We need a closure for the open underside of a drone's rear left arm. Take the hinge axis as x 0, y 0, x along the arm, and the arm's underside as z 0 (mm).

The opening to fill starts at x 11. As far as x 22 it runs from y 2.6 to 7.4. By x 32 it has widened to y 1.8 to 9.4. From there its sides run straight to y 3 at x 81.5 and y 9.6 at x 78.7, where 4 radii lead into a 9.2 radius round the motor at (91, 8.4).

The motor stands on a floor whose underside is at z 2.9. Three M1.6 x 5 screws come from below on a 9 circle, at 3.5°, 123.5° and 243.5° from x. They must pass this part and 1.5 of floor, and enter the motor by 2, no more than 2.2. They carry 2 N of lift and 16 mN m. The arm also has a pilot for a 1.4 mm screw, head 2.7, at (37, 4.7), from z 2.4 up.

Two ribs of the arm, 1.4 thick, cross the opening at x 14 and 18.5 with their feet at z 1.1. Three 0.8 motor leads lie in the ribs' notches, y 5.6 to 7.4, roofed at z 2.7, and must not rattle. 30,000 a year.

The motor's screws set the heights. From a 5 mm screw, 1.5 mm of floor and 2 mm of thread leave 1.5 mm for this part, so the heads bear at z 1.4 and three 5.4 mm posts meet the floor at z 2.9. The screws then clamp cover, floor and motor in one stack, and the motor end needs no fastener of its own.

The plate is 1.1 mm thick and lies flush in the opening, with 0.15 mm of play along its sides and round the motor. Its top meets the ribs' feet and leaves 1.6 mm under the notches' roof, which is two leads high, so the leads can't drop out. The cover alone would let them rattle: a notch 1.8 mm wide has room for four leads and holds three, so one could shift by 1 mm. So before the cover goes on, each of the two notches gets a drop of neutral-cure silicone round its leads, which sets them fast and doesn't attack copper. A notch is 1.8 x 1.6 x 1.4 = 4.0 mm³ and its leads take 2.1 mm³, so about 2 mm³ fills it. The drop is wiped level with the ribs' feet, so that the cover still lies flush.

At x 37 a 5 mm post reaches the arm at z 2.4. Its counterbore sinks the small screw's head and leaves 1.1 mm under it. Everything points up or down, so a plain two-part injection mould makes it, in ABS.

The part in CadQuery (millimetres):

```python
"""Arm cover B."""

import math
import cadquery as cq

FRONT_SWEEP = -26.5
ROOT_AT = (0.6, 1.9)
ROOT_R = 8.3
MOTOR_AT, SEAT_R = (91, 8.4), 10.2
ARM_PLAN = [(*ROOT_AT, ROOT_R), (14.5, -8.7, -9), (81.6, -1, -3), (*MOTOR_AT, SEAT_R), (78.7, 13.6, -3)]  # arcs (x, y, radius), hollow ones negative
FINE_CLEAR = 1.6
M16_CLEAR = 1.8  # ISO 273 for M1.6
ARM_WALL = 1
COVER_T = 1.1
COVER_START = 11
SEAT_FLOOR_Z = 4.4
ROOT_CHANNEL = (2.6, 7.4)
ROOT_TAPER = (22, 32)
COVER_SCREW, COVER_CUP_Z, SEAT_T, MOTOR_WELL = (37, 4.7), 2.4, 1.5, (3.5, 1.4)
MOTOR_PCD = 9
MOTOR_CLOCK = 30 + FRONT_SWEEP


def slope(degrees):
    return math.tan(math.radians(degrees))


def belt(arcs, depth=0.0):
    """A closed wire of tangents and arcs round circles (x, y, radius), anticlockwise, moved inward by depth."""
    runs = []
    for (ax, ay, ra), (bx, by, rb) in zip(arcs, arcs[1:] + arcs[:1]):
        ra, rb = ra - depth, rb - depth
        way = math.atan2(by - ay, bx - ax) - math.asin((rb - ra) / math.hypot(bx - ax, by - ay))
        out = (math.sin(way), -math.cos(way))
        runs.append(((ax + out[0] * ra, ay + out[1] * ra), (bx + out[0] * rb, by + out[1] * rb)))
    wire = cq.Workplane("XY").moveTo(*runs[0][0])
    for (start, end), following in zip(runs, runs[1:] + runs[:1]):
        wire = wire.lineTo(*end).tangentArcPoint(following[0], relative=False)
    return wire.close()


def root_walls():
    """The two thick walls in plan, which run out into the beam's."""
    (inner, outer), (start, end) = ROOT_CHANNEL, ROOT_TAPER
    return [[(-8, -0.5), (-8, -9), (end, -9), (end, 0.4), (start, inner), (COVER_START, inner), (5.5, -0.5)], [(-1, outer), (start, outer), (end, 9.6), (end, 12), (-1, 12)]]


def motor_holes(z):
    """A workplane at height z with the motor's three screws on its stack."""
    return cq.Workplane("XY", origin=(*MOTOR_AT, z)).polarArray(MOTOR_PCD / 2, MOTOR_CLOCK, 360, 3)


def motor_wells():
    """Room for the heads of the motor's screws, open below for the driver."""
    radius, length = MOTOR_WELL[0] / 2, MOTOR_WELL[1] + 20
    well = cq.Solid.makeCone(radius, radius + length * slope(0.6), length, dir=cq.Vector(0, 0, -1))
    return motor_holes(MOTOR_WELL[1]).eachpoint(lambda loc: well.moved(loc), useLocalCoordinates=True)


def make_arm_cover_b():
    """Closes the channel from below. The motor's screws clamp its three posts to the seat."""
    # the plate meets the ribs' feet; silicone in their notches, not drawn, holds the leads
    cover = belt(ARM_PLAN, ARM_WALL + 0.15).extrude(COVER_T)
    cover = cover.intersect(
        cq.Workplane("XY", origin=(COVER_START, 0, 0)).box(120, 80, 10, centered=(False, True, True))
    )
    for wall in root_walls():
        cover = cover.cut(
            cq.Workplane("XY", origin=(0, 0, -1)).polyline(wall).close().offset2D(0.15, "intersection").extrude(3)
        )

    cover = cover.union(
        cq.Workplane("XY", origin=(*COVER_SCREW, COVER_T)).circle(5 / 2).extrude(COVER_CUP_Z - COVER_T)
    )
    cover = cover.union(motor_holes(COVER_T).circle(5.4 / 2).extrude(SEAT_FLOOR_Z - SEAT_T - COVER_T))

    # the cover screw's head sits in the cup from below
    below = cq.Workplane(cq.Plane(origin=(*COVER_SCREW, 0), xDir=(1, 0, 0), normal=(0, 0, -1)))
    cover = cover.copyWorkplane(below).cboreHole(FINE_CLEAR, 3, COVER_CUP_Z - 1.1)

    cover = cover.cut(motor_wells())
    return cover.cut(motor_holes(0).circle(M16_CLEAR / 2).extrude(SEAT_FLOOR_Z))


result = make_arm_cover_b()
```
